The robot's neck leans fore and aft by 8 degrees each way about a cross axis. We need the side piece between the servo and the neck. Datum is that axis.

The servo's disc is 20 mm across, with four M3 threads on a 14 mm circle, one straight up. In the same plane as its face end two cross plates. The lower takes M3 screws 47 mm above the axis, 14 mm ahead and 34 mm behind. The upper is 8 mm thick with its top at 76 mm, and takes M3 screws at 72 mm, 18 mm ahead and behind. A tab 20 mm wide sticks 5 mm out of its middle and should rest on your piece.

A fixed crossbar's rear face lies 23 mm ahead of the axis, from 15 to 29 mm up. The stalled servo gives 4.4 N m. Two a year.

All three neighbours end in one plane, so a flat plate joins them without a bend. I laser-cut it from 5 mm 6061 and drill 3.4 mm clearance holes.

The crossbar sets the shape. At its top edge, 29 mm up, a lean of 8 degrees moves the plate 4 mm forward. With a half width of 15 mm it comes to 19 mm, and 4 mm stay free. Above the bar the plate widens to reach the lower plate's screws.

The narrow part is strong enough: 28 x 5 mm less two screw holes leaves a section modulus of 530 mm³, so 4.4 N m gives about 8 MPa. The disc's four screws share the torque at about 160 N each.

A notch 20.1 mm wide and 8 mm deep in the top edge takes the tab. The neck's weight then rests on metal, and the small screws there only hold the joint together.

The model, in FreeCAD:

```python
"""Driven lean cheek. Drawn at its height over the floor: the lean axis is the line y = 0, z = 1186 (SHIFT_Z), and +y points behind it."""

import math
import FreeCAD as App
import Part
from FreeCAD import Vector

CLEAR = {2: 2.4, 3: 3.4, 4: 4.5, 5: 5.5, 6: 6.6}  # clearance holes
SERVO = dict(pcd=14, screws=(0, 90, 180, 270))  # standard servo
SHIFT_Z = 1186
NECK_PLATE_T = 6
LEAN_T = 5
LEAN_Y, LEAN_WAIST, PLATFORM_Z, PLATFORM_SCREWS = (-22, 42), (15, 1222), 1236, (-14, 34)
TURN_DECK_Z, TURN_DECK_T, TURN_DECK_Y, TURN_DECK_SCREW, TURN_DECK_TAB = 1262, 8, 23, 18, (20, 0.1)  # a tab on each side rests in a notch of its cheek: wide, play
X = Vector(1, 0, 0)


def polar(radius, degrees):
    """A step in the YZ plane, with the angle from +y towards +z."""
    return Vector(0, radius * math.cos(math.radians(degrees)), radius * math.sin(math.radians(degrees)))


def pair(half, middle=0.0):
    return middle - half, middle + half


def holes(shape, d, depth, way, points):
    """Cut round holes that start at the points and run along way."""
    return shape.cut([Part.makeCylinder(d / 2, depth, p, way) for p in points])


def outline(x, *rounds):
    """A face at x whose edge runs anticlockwise, like a belt, round circles (y, z, radius); a negative radius is a hollow corner."""
    runs, edges = [], []
    for (y0, z0, r0), (y1, z1, r1) in zip(rounds, rounds[1:] + rounds[:1]):
        heading = math.degrees(math.atan2(z1 - z0, y1 - y0) + math.asin((r0 - r1) / math.hypot(y1 - y0, z1 - z0)))
        runs.append((Vector(x, y0, z0) + polar(r0, heading - 90), Vector(x, y1, z1) + polar(r1, heading - 90), heading))
    for (a, b, h0), (c, _, h1), (y, z, r) in zip(runs, runs[1:] + runs[:1], rounds[1:] + rounds[:1]):
        edges.append(Part.LineSegment(a, b).toShape())
        if (c - b).Length > 1e-6:
            turn = (h1 - h0 + 180) % 360 - 180
            middle = Vector(x, y, z) + polar(r, h0 + turn / 2 - 90)
            edges.append(Part.Arc(b, middle, c).toShape())
    return Part.Face(Part.Wire(edges))


def disc_holes(servo, x):
    return [Vector(x, 0, SHIFT_Z) + polar(servo["pcd"] / 2, a) for a in servo["screws"]]


def lean_screws(x):
    return ([Vector(x, y, PLATFORM_Z - NECK_PLATE_T / 2) for y in PLATFORM_SCREWS],
            [Vector(x, y, TURN_DECK_Z - TURN_DECK_T / 2) for y in pair(TURN_DECK_SCREW)])


def lean_cheek():
    (front, back), (half, waist) = LEAN_Y, LEAN_WAIST
    face = outline(-LEAN_T / 2, (0, SHIFT_Z, 14), (half + 5, waist - 3, -5), (back - 3, waist + 7, 3), (back - 3, PLATFORM_Z + 2, 3), (TURN_DECK_Y - 2, TURN_DECK_Z - 2, 2),
                   (2 - TURN_DECK_Y, TURN_DECK_Z - 2, 2), (front + 2, waist + 6, 2), (-half - 5, waist - 3, -5))
    cheek = face.extrude(X * LEAN_T)
    notch = sum(TURN_DECK_TAB)
    cheek = cheek.cut(Part.makeBox(LEAN_T, notch, TURN_DECK_T, Vector(-LEAN_T / 2, -notch / 2, TURN_DECK_Z - TURN_DECK_T)))
    for row in lean_screws(-LEAN_T / 2):
        cheek = holes(cheek, CLEAR[3], LEAN_T, X, row)
    return cheek


side = lean_cheek()
side = holes(side, CLEAR[3], LEAN_T, X, disc_holes(SERVO, -LEAN_T / 2))

result = side
Part.show(result)
```
